- All the windows of the operator's cab on a 1:50 model crane.
- The cab is a metal shell, lowered over this part. Datum: cab floor, and the outside of its back wall.
- Room in the cab at the floor: 3.8 to 32.8 mm from the back, 15 mm wide. At its roof, 24.7 mm up: 4.3 to 29.0 mm, 14.05 mm wide. The walls run straight between, with 0.4 mm corner radii.
- Openings in the front, both sides and the roof.
- Below: a seat insert with a 1.1 mm floor. Its seat and dashboard stand up inside, up to 9 mm wide.
- No visible glue. Indoors, some sun.
- 10,000 a year.

Separate panes would each need glue, which shows. One clear cup behind all the openings needs none: it stands on the seat insert, and the cab traps it.

It is moulded in clear polystyrene, which is stiff and glossy. The cab's own room already tapers upward, by 1.1° at the back and sides and more at the windscreen. A cup that follows it therefore leaves its mould without extra draft.

The outside keeps 0.2 mm from the cab all round and under the roof, for paint and tolerance. The wall is 0.9 mm on every face, so the panes cool evenly and show no sink marks. It is thicker through the edges, about 1.3 mm, and 1.6 mm at the top corners, because inside and outside have the same 0.4 mm radius. Slight sink is possible there, mostly behind the cab's pillars. The inside is still 11.9 mm wide at the top, which clears the 9 mm seat.

The cup starts 1.1 mm above the cab's floor, on top of the insert, and is 23.4 mm high.

The part in FreeCAD (millimetres):

```python
"""Crane glazing."""

import math

import FreeCAD as App
import Part
from FreeCAD import Vector

CORE_R = 0.4
CRANE_CAB = (34, 4, 8.6, 26, 13)
CAB_BACK = 3.8
CAB_WALL = 1.1
GLASS = 0.9
SEAT_FLOOR = 1.1


def lean(height, angle):
    return abs(height) * math.tan(math.radians(angle))


def cab_room(cab, inset=0, start=0):
    """The room in a cab, less an inset all round."""
    length, slope, half, high, _ = cab
    roof = high - 1.3

    def spans(z):
        step = lean(z, 1.1) + inset
        return CAB_BACK + step, length - 1.2 - slope * z / high - inset, half - CAB_WALL - step

    back, front, side = spans(start)
    back1, front1, side1 = spans(roof - inset)
    # the wedge narrows along Y, so it is stood up onto Z
    room = Part.makeWedge(
        back, start, -side, -side1, back1,
        front, roof - inset, side, side1, front1,
    )
    room.rotate(Vector(0, 0, 0), Vector(1, 0, 0), 90)
    edges = [e for e in room.Edges if any(v.Z > start + 0.01 for v in e.Vertexes)]
    return room.makeFillet(CORE_R, edges)


cab = CRANE_CAB

glass = cab_room(cab, 0.2, SEAT_FLOOR).cut(cab_room(cab, 0.2 + GLASS))

result = glass
Part.show(result)
```
